This is the fixed housing under a robot's panning camera, outdoors, 100 a year. Heights are from the face on which it stands, on the pan axis. Below, a mount offers a 122 mm register, an O-ring and eight M3 threads on a 133 mm circle. Two 20 × 32 × 7 mm bearings lie between 4 and 31 mm, 20 mm between centres, with a 24 × 32 × 4 mm lip seal above. The turning fork passes at 38 mm. A stepper, 35 mm square with 3.5 mm chamfers, stands from 4 to 32 mm, 38.6 mm off the axis, on a plate that needs three M3 threads at 20 mm radius and slides 0.8 mm either way. A 26 mm square socket plate sits on the side at 21 mm height, opposite the stepper but 16° clockwise from above; it holds a 12 mm socket, and needs four M2 threads on a 19 mm square. A 4 × 2 mm magnet, flush in the top at 47 mm radius and opposite the socket, marks the fork's home. The fork weighs 1.7 kg; allow 83 N at 159 mm height.

Bearings, seal and register must share one axis, so the base is turned from 6061, then milled and anodised. It is an upturned cup: the 4 mm roof sheds rain, and a boss 48 mm across hangs from it with both bearings. The shock loads the upper bearing most, with 83 N × 151.5/20 = 630 N. A 28 mm lip, 1.5 mm thick, stops the upper bearing and divides it from the seal. The stepper's corners set the 118 mm bore, and a flat on the boss, 20 mm from the axis, clears its inner side over the whole slide. The wall is 3 mm, giving 124 mm outside. The flange is 140 mm across for the screws, and a 121.9 mm spigot centres it. A milled flat, 1.4 mm deep, seats the socket plate.

The model, in build123d:

```python
"""Camera base. An upturned cup; the boss in its middle holds both pan bearings and the seal. The face on which it stands is at z = 23."""

from math import cos, radians, sin
from build123d import *

CLEAR = {2: 2.4, 2.5: 2.9, 3: 3.4, 4: 4.5, 5: 5.5, 6: 6.6, 8: 9}
PAN = -16
MOUNT_H = 23
BASE_D, BASE_BORE, BASE_TOP, BASE_ROOF, BASE_FLANGE_D, BASE_FLANGE_T, BASE_SCREW_R = 124, 118, 60, 4, 140, 3, 66.5
SOCKET_Z = 44
SOCKET_D = 12
SOCKET_PLATE = 26
SOCKET_FLAT = 1.4
BOSS_D, BOSS_Z, BOSS_FLAT, BOSS_SCREW_R, PAN_BORE, PAN_BEARING_W, PAN_SPACER_L, PAN_SEAL_Z = 48, 27, 20, 20, 32, 7, 13, 55.5
PAN_SHOULDER = BOSS_Z + 2 * PAN_BEARING_W + PAN_SPACER_L
PAN_HOME = (0, 47)
BOTTOM = (Align.CENTER, Align.CENTER, Align.MIN)
UP = (0, 0, 1)


def at(origin, z=UP, x=None):
    """A place with its z axis, and its x axis if that matters."""
    return Plane(origin, z_dir=z, x_dir=x).location


def ring_of(r, count, start=0):
    return [(r * cos(radians(start + 360 * k / count)), r * sin(radians(start + 360 * k / count))) for k in range(count)]


def square_of(side):
    return [(x * side / 2, y * side / 2) for x in (-1, 1) for y in (-1, 1)]


def outline(points):
    """A sketch through the points, whichever way round they run."""
    area = sum(a[0] * b[1] - a[1] * b[0] for a, b in zip(points, points[1:] + points[:1]))
    with BuildSketch() as shape:
        Polygon(*(points if area > 0 else points[::-1]), align=None)
    return shape.sketch


def turned(points):
    """The half section of a round piece from (radius, z) points."""
    return Plane.XZ * outline(list(points))


def drill(places, d, depth=None):
    """Holes down from each place; without a depth, through a sheet that lies at the place."""
    with Locations(*places):
        with Locations((0, 0, -(depth or 7))):
            Cylinder(d / 2, depth + 0.5 if depth else 14, align=BOTTOM, mode=Mode.SUBTRACT)


def on(points, z):
    return [Pos(x, y, z) for x, y in points]


def behind(places, depth):
    """The places, so far down and turned over, for holes drilled from below."""
    return [p * Pos(0, 0, -depth) * Rot(180, 0, 0) for p in places]


BASE_SCREWS = ring_of(BASE_SCREW_R, 8, PAN - 90 + 22.5)
BASE_THREAD, PILOT_H = 7, 2
BASE_PILOT_R = BASE_BORE / 2 + 1.95
BASE_OUTSIDE = [(BASE_FLANGE_D / 2, MOUNT_H + BASE_FLANGE_T), (BASE_D / 2, MOUNT_H + BASE_FLANGE_T), (BASE_D / 2, BASE_TOP - 0.5), (BASE_D / 2 - 0.5, BASE_TOP)]
BASE_SOCKET = Rot(0, 0, PAN) * at((0, -BASE_D / 2 + SOCKET_FLAT, SOCKET_Z), (0, -1, 0), (1, 0, 0))
SOCKET_HOLES = square_of(SOCKET_PLATE - 7)
BOSS_SCREWS, LIP_D = [(BOSS_SCREW_R * cos(radians(a)), BOSS_SCREW_R * sin(radians(a))) for a in (30, 150, 270)], 28

bore, under = PAN_BORE / 2, BASE_TOP - BASE_ROOF
with BuildPart() as base:
    revolve(turned([(BASE_BORE / 2, MOUNT_H - PILOT_H), (BASE_PILOT_R - 0.4, MOUNT_H - PILOT_H), (BASE_PILOT_R, MOUNT_H - PILOT_H + 0.4), (BASE_PILOT_R, MOUNT_H), (BASE_FLANGE_D / 2, MOUNT_H), *BASE_OUTSIDE,
                    (bore + 0.4, BASE_TOP), (bore, BASE_TOP - 0.4), (bore, PAN_SEAL_Z), (LIP_D / 2, PAN_SEAL_Z), (LIP_D / 2, PAN_SHOULDER), (bore, PAN_SHOULDER),
                    (bore, BOSS_Z + 0.4), (bore + 0.4, BOSS_Z), (BOSS_D / 2, BOSS_Z), (BOSS_D / 2, under), (BASE_BORE / 2, under)]), Axis.Z)
    with Locations((0, BOSS_FLAT + 5, BOSS_Z)):  # room for the motor
        Box(30, 10, under - BOSS_Z, align=BOTTOM, mode=Mode.SUBTRACT)
    drill(behind(on(BOSS_SCREWS, BOSS_Z), 0), 3, BASE_THREAD)
    drill(behind(on(BOSS_SCREWS, BOSS_Z), 0), 2.5, BASE_THREAD + 2)
    drill(on(BASE_SCREWS, MOUNT_H + BASE_FLANGE_T), CLEAR[3], BASE_FLANGE_T)
    drill([Rot(0, 0, PAN) * Pos(*PAN_HOME, BASE_TOP)], 4.1, 2)
    with Locations(BASE_SOCKET):
        Box(40, SOCKET_PLATE + 1, 2, align=BOTTOM, mode=Mode.SUBTRACT)
    drill([BASE_SOCKET], SOCKET_D + 0.2, 4)
    drill([BASE_SOCKET * p for p in on(SOCKET_HOLES, 0)], 2, 4)

result = base.part
```
